In the gearbox of a robot's drive wheel, one stepped gear passes the motion on to the axle gear. Design that gear.

All heights are from the gearbox's inner floor.
- It turns freely on a fixed steel pin of 2 mm, between two bosses at 0.45 and 8.35 mm.
- Input: a nylon pinion, 14 teeth, module 0.7, shift +0.3, 18.55 mm away, at 0.6 to 4.2 mm. The reduction is 39:14.
- Output: a glass-filled nylon gear, 37 teeth, module 0.8, shift -0.3, 20 mm away, at 4.6 to 8.2 mm. The reduction is 37:13.
- The input shaft also carries a wheel of 11.8 mm radius at 4.6 to 8.2 mm, and the axle is 5 mm in radius at 0.6 to 4.2 mm. Both must be cleared.
- The axle takes 0.25 N m steadily and 0.5 N m at its peak, at about 84 rpm.

Yearly need: 600,000.

Both neighbours are nylon, so this gear is acetal, moulded in one piece with its two sets of teeth.

The output side decides its strength. At 0.5 N m the axle gear, 14.8 mm in pitch radius, pushes back with 34 N. On 3.6 mm of face, with a form factor of 0.3, the 13-tooth pinion sees 39 MPa, which acetal bears in short peaks. A shift of +0.3 thickens those teeth at the root and keeps them from undercut. The 39-tooth wheel has -0.3 to match its own pinion.

The small teeth run the whole length, 7.6 mm, so the wheel grows out of them with no separate hub. That leaves 0.3 mm of end play between the bosses. The pinion's tip radius of 6.24 mm passes the neighbouring wheel by 0.5 mm, and the large wheel clears the axle by 0.86 mm. The bore is 2.2 mm, a loose running fit on the pin.

CAD program (CadQuery, mm):

```python
"""Third gear."""

from math import acos, cos, degrees, pi, radians, sin, tan
import cadquery as cq


def polar(r, angle):
    return r * cos(radians(angle)), r * sin(radians(angle))


PLANE_A, PLANE_B, SHIFT, BACKLASH = (0.6, 4.2), (4.6, 8.2), 0.3, 0.07
BORE_R = 1.1
THIRD = (0.7, 14, 39)
FOURTH = (0.8, 13, 37)


def teeth(module, count, shift, start, end):
    """A 20 degree involute gear with a tooth on +x."""
    pitch = module * count / 2
    base, tip, root = pitch * cos(radians(20)), pitch + module * (1 + shift), pitch - module * (1.25 - shift)
    involute = lambda r: tan(acos(min(base / r, 1))) - acos(min(base / r, 1))
    half = lambda r: degrees((module * (pi / 2 + 2 * shift * tan(radians(20))) - BACKLASH) / (2 * pitch) + involute(pitch) - involute(r))
    middle = (max(root, base) + tip) / 2
    profile = cq.Workplane("XY", origin=(0, 0, start)).moveTo(*polar(root, -half(root)))
    for k in range(count):
        angle = 360 * k / count
        if k:
            profile = profile.lineTo(*polar(root, angle - half(root)))
        profile = (
            profile
            .threePointArc(polar(middle, angle - half(middle)), polar(tip, angle - half(tip)))
            .lineTo(*polar(tip, angle + half(tip)))
            .threePointArc(polar(middle, angle + half(middle)), polar(root, angle + half(root)))
        )
    return profile.close().extrude(end - start)


def compound_gear(wheel, small, wheel_plane):
    return (
        teeth(wheel[0], wheel[2], -SHIFT, *wheel_plane)
        .union(teeth(small[0], small[1], SHIFT, PLANE_A[0], PLANE_B[1]))
        .faces(">Z")
        .workplane(origin=(0, 0, 0))
        .hole(2 * BORE_R)
    )


result = compound_gear(THIRD, FOURTH, PLANE_A)
```
